Please design the rear closure of a small air cylinder, which is also part of its mounting shank. We need 500 a year, for 8 bar.

Measure from the face that seats on the cylinder's neck, forward positive. The neck has a 27.2 mm bore to 7 mm deep, with a lead-in over the first 1.8 mm, then M27 x 1 to 15.5 mm. The O-ring is 21.89 x 2.62. Pressure and spring push the closure off with about 500 N.

The return spring is 20 mm outside and must work at 30.5 and 20.5 mm; its other end bears on the piston at +38 and +28 mm. A 10 mm stem on the piston, with a magnet in its tip, reaches back to -22 mm and, retracted, to -32 mm.

Outside, 30 mm tooling clamps need 25 mm of round. The free end carries M27 x 1 over 11 mm, an M5 port and access for two 4 mm round switches. Fitters have a 27 mm spanner.

The magnet's field must pass through the wall, so the cap is 6061-T6, turned from both ends and hard anodised. The slots' rounds are drilled from the end; their mouths and the flats are milled.

The spring lengths put its seat at +7.5 mm, so a 20.5 mm pocket goes 6.5 mm into the 14 mm nose. The O-ring groove starts at 2 mm, past the neck's lead-in, and its 22.9 mm floor squeezes the ring by about 16%.

A 13 mm cavity runs to -35 mm. That leaves 3 mm behind the retracted stem and 1.5 mm all round it for air from the port.

Two C-slots, 60 degrees apart, open at the rear. Their 4.2 mm rounds lie 10 mm from the axis and leave 1.4 mm to the cavity; the 3 mm mouths keep the switches in. They pass the magnet at both ends of its travel.

The spanner flats are at the rear of the 37 mm shank, so 27 mm ahead of them stays round for clamps, apart from the slots.

The part in build123d (millimetres):

```python
"""Sensor cap."""

from math import cos, radians, sin, tan
from build123d import *

EDGE, BREAK = 0.5, 0.3  # lead-in at bores and shaft ends; a broken edge
TAP_LEAD = 0.2  # countersink beyond a tapped hole's major diameter
DRILL_POINT = 118
COARSE = {4: 0.7, 5: 0.8, 6: 1}  # pitch of each metric thread
FINE_THREAD = 27
FINE_EDGE = 1
RELIEF_D, RELIEF_W = 25, 2  # its relief
SHANK_D, SHANK_PLAY = 30, 0.04  # shank 30 h9, for 30 mm tooling clamps
PORT = 5
PORT_TAP = 6
CAP_L, TAIL_L = 48, 11
FLATS_AF, FLATS_L = 27, 10
CAP_NOSE_L = 14
CAP_GROOVE_X, CAP_GROOVE_D, CAP_GROOVE_W = 2, 22.9, 3.6  # past the neck's lead-in; squeezes the cap's O-ring by 16%
CAP_GROOVE_END = CAP_GROOVE_X + CAP_GROOVE_W
SEAT_D, SEAT_L = 20.5, 6.5  # the spring's pocket
CAVITY_D, CAVITY_END = 13, -35  # room for the magnet
SLOT_ANGLE, SLOT_R, SLOT_D, SLOT_W, SLOT_L, SLOT_FLOOR = 30, 10, 4.2, 3, 45, 8.6  # C-slots for 4 mm round switches
SLOT_LIP = 14.6  # from the axis to the chamfer of the mouth
SLOT_ROUND_L = 40  # the slot's round is drilled from the end, and stops 5 short of the slot's length


def core(thread):
    """Tap drill of a coarse thread."""
    return thread - COARSE[thread]


def point(d):
    """Height of a drill's point."""
    return d / 2 / tan(radians(DRILL_POINT / 2))


def section(points, plane=Plane.XY):
    """A closed outline as a sketch."""
    with BuildSketch(plane) as sketch:
        Polygon(*points, align=None)
    return sketch.sketch


def tapped_hole(at, into, thread, tap, drill):
    """Half section of a blind tapped hole with its lead-in, and the axis that it turns about."""
    r, c = thread / 2, core(thread) / 2
    plane = Plane(at, x_dir=into, z_dir=Plane(at, z_dir=into).x_dir)
    return section([(0, 0), (0, r + TAP_LEAD), (TAP_LEAD, r), (tap, r), (tap, c), (drill, c), (drill + point(2 * c), 0)], plane), Axis(at, into)


def across(x):
    """The plane square to the cap's axis at x; its coordinates are y and z."""
    return Plane.YZ.offset(x)


shank, thread, relief, shoulder = (SHANK_D - SHANK_PLAY) / 2, FINE_THREAD / 2, RELIEF_D / 2, TAIL_L - CAP_L
seat = CAP_NOSE_L - SEAT_L
with BuildPart() as cap:
    revolve(section([
        (-CAP_L, 0), (-CAP_L, thread - FINE_EDGE), (-CAP_L + FINE_EDGE, thread), (shoulder - RELIEF_W - FINE_EDGE, thread),
        (shoulder - RELIEF_W, relief), (shoulder, relief), (shoulder, shank - BREAK), (shoulder + BREAK, shank), (-BREAK, shank), (0, shank - BREAK),
        (0, thread), (CAP_GROOVE_X, thread), (CAP_GROOVE_X, CAP_GROOVE_D / 2), (CAP_GROOVE_END, CAP_GROOVE_D / 2), (CAP_GROOVE_END, thread),
        (CAP_NOSE_L - FINE_EDGE, thread), (CAP_NOSE_L, thread - FINE_EDGE),
        (CAP_NOSE_L, SEAT_D / 2 + EDGE), (CAP_NOSE_L - EDGE, SEAT_D / 2), (seat, SEAT_D / 2), (seat, CAVITY_D / 2 + EDGE), (seat - EDGE, CAVITY_D / 2),
        (CAVITY_END, CAVITY_D / 2), (CAVITY_END - point(CAVITY_D), 0)]), Axis.X)
    revolve(*tapped_hole((-CAP_L, 0, 0), (1, 0, 0), PORT, PORT_TAP, CAP_L + CAVITY_END), mode=Mode.SUBTRACT)
    with BuildSketch(across(shoulder)):  # spanner flats
        with GridLocations(1, FLATS_AF + SHANK_D, 1, 2):
            Rectangle(SHANK_D, SHANK_D)
    extrude(amount=FLATS_L, mode=Mode.SUBTRACT)
    for angle in (SLOT_ANGLE, -SLOT_ANGLE):  # sensor slots
        outward = Vector(0, cos(radians(angle)), sin(radians(angle)))
        for height, taper in ((SLOT_FLOOR, 0), (SLOT_LIP, -45)):  # the mouth, and its broken edge
            with BuildSketch(Plane(outward * height, x_dir=(1, 0, 0), z_dir=outward)):
                with Locations((-CAP_L, 0)):
                    SlotOverall(2 * SLOT_L, SLOT_W)
            extrude(amount=SHANK_D / 2 - height, taper=taper, mode=Mode.SUBTRACT)
        start = outward * SLOT_R + Vector(-CAP_L, 0, 0)
        drilled = [(0, 0), (0, SLOT_D / 2), (SLOT_ROUND_L - point(SLOT_D), SLOT_D / 2), (SLOT_ROUND_L, 0)]
        revolve(section(drilled, Plane(start, x_dir=(1, 0, 0), z_dir=outward)), Axis(start, (1, 0, 0)), mode=Mode.SUBTRACT)

result = cap.part
```
